We need a pad that stops a strapped battery from sliding on a drone's flat aluminium top plate.

Take x aft and y from the centre plane. The plate's half width is 15.2 mm back to x = -28, at least 14.2 mm from there to x = 18, and 12.6 mm from x = 29 to 56. Flush screw heads, 6 mm across, lie at (12, ±11.2) and (63, ±11.2) and must stay reachable. A camera mount ends at x = -34.8. An opening from x = -37 to -22, up to 5.2 mm either side of centre but only 1.2 mm aft of x = -29, gives access to a button and stays clear. Two air openings, x = -15 to 4 and 21 to 40.5, each under 10 mm wide, should stay mostly open.

The battery weighs up to 250 g and the straps press it down with 20 N. Sun, dust and damp. 2,000 a year.

Grip and weathering decide the material: EPDM sheet, 1.5 mm thick, with adhesive on its back. The load is only 20 N over a broad area, so the adhesive mainly has to resist sliding.

A steel-rule die cuts outline and window in one stroke. That makes the shape free, so the pad can wind round everything on the plate. The 0.5 mm corners suit a bent rule.

The pad runs from x = -32.8 to 58.8 and is at most 22.5 mm wide, inside the plate's edge everywhere. It narrows to 7.6 mm from centre beside the middle screws, whose heads begin at 8.2 mm, and ends 1.2 mm short of the rear ones. At the front it splits into two legs round the button's opening. One long slanted window lies over both air openings, so that the pad covers only their margins.

The part in FreeCAD (millimetres):

```python
"""Battery pad."""

import FreeCAD as App
import Part
from FreeCAD import Vector

PAD_T, PAD_R = 1.5, 0.5
PAD_OUTLINE = [(-32.8, -9.6), (-29.6, -11.5), (3.5, -11.5), (5.8, -7.6), (18, -7.6), (20.3, -10.3), (55.4, -10.3), (58.8, -7.2), (58.8, -3.8), (42.8, -3.8), (48.7, 3.2), (58.8, 3.2),
               (58.8, 7.2), (55.4, 10.3), (20.3, 10.3), (18, 7.6), (5.8, 7.6), (3.5, 11), (-29.6, 11), (-29.6, 9.5), (-24.6, 5.2), (-16.7, 5.2), (-23.5, -6.2), (-32.8, -6.2)]
PAD_WINDOW = [(-17.5, -4.8), (-11.2, 4.8), (0, 4.8), (7.9, -1), (20.2, -1), (23.8, 3), (41.8, 3), (36, -4.4), (4, -4.4), (3, -4.8)]


def prism(points, height, radius):
    corners = [Vector(x, y, 0) for x, y in points]
    face = Part.Face(Part.makePolygon(corners + corners[:1]))
    solid = face.extrude(Vector(0, 0, height))
    upright = [e for e in solid.Edges if e.BoundBox.ZLength > height / 2]
    return solid.makeFillet(radius, upright)


part = prism(PAD_OUTLINE, PAD_T, PAD_R)
part = part.cut(prism(PAD_WINDOW, PAD_T, PAD_R))

result = part
Part.show(result)
```
